Two bumpers ride on the rear end of a slide's moving block, one each side of the screw, and strike the far plate in an overrun. Seen from the screw axis, the block's end reaches 18.7 mm to each side and 12 down, with a 16 mm bore in the middle; it will get a recess 1 mm deep to suit. On the plate they must miss a bearing pocket 19.6 across on the axis, and screw heads 7.6 across at ±12.8. The block's end is 11 mm from the plate at the end of the stroke and 8.8 after a normal limit stop, which must not touch; it may never come nearer than 4.45. The peak is 1.9 kN for both, with 1.4 kN at stall. Some grease is about, and 600 are needed yearly.

The free spot on the plate is low, beside the bearing and under the screw heads. Each bumper runs from 4.5 to 17.5 mm off the centre and is 7.5 high from the block's underside, which passes 0.7 mm below the heads. A 5 mm bevel on the inner top corner keeps it 9.9 mm from the axis, just outside the pocket's 9.8.

It is 8 mm thick and stands out 7, so a normal stop misses by 1.8. At the peak I estimate 2.4 mm of squeeze. That leaves 4.6 against the 4.45 allowed, so it must be tested.

The two faces give about 165 mm², or 8.5 MPa at stall, so I choose NBR of 90 Shore A, which stands grease. The outline has no draft or steps and is cut from 8 mm sheet. One shape turned over serves both sides.

CAD program (build123d, mm):

```python
"""Carriage bumper. The origin lies under the screw, level with the nut block's underside."""

from math import dist
from build123d import *

BUMPER_W = 13
BUMPER_Y = 4.5
BUMPER_T = 8
BUMPER_H, BUMPER_BEVEL, BUMPER_R = 7.5, 5, 1.5  # they land clear of the tail bearing and its screws


def outlined(corners):
    """A sketch through corners; a third number rounds its corner."""
    with BuildSketch() as sketch:
        Polygon(*[corner[:2] for corner in corners], align=None)
        for radius in sorted({corner[2] for corner in corners if corner[2:]}):
            fillet([v for v in sketch.vertices() if any(c[2:] == (radius,) and dist((v.X, v.Y), c[:2]) < 0.01 for c in corners)], radius)
    return sketch.sketch


def bumper_outline(play=0, low=0):
    """Corners (across, up, radius) of a carriage bumper, or of its recess, which runs down to low."""
    inner, outer, top, r = BUMPER_Y - play, BUMPER_Y + BUMPER_W + play, BUMPER_H + play, BUMPER_R + play
    return [(inner, low, r), (outer, low, r), (outer, top, r), (inner + BUMPER_BEVEL + play / 2, top, r), (inner, top - BUMPER_BEVEL - play / 2, r)]


outline = outlined(bumper_outline())
with BuildPart() as part:
    with BuildSketch():
        add(outline)
    extrude(amount=BUMPER_T, dir=(0, 0, 1))

result = part.part
```
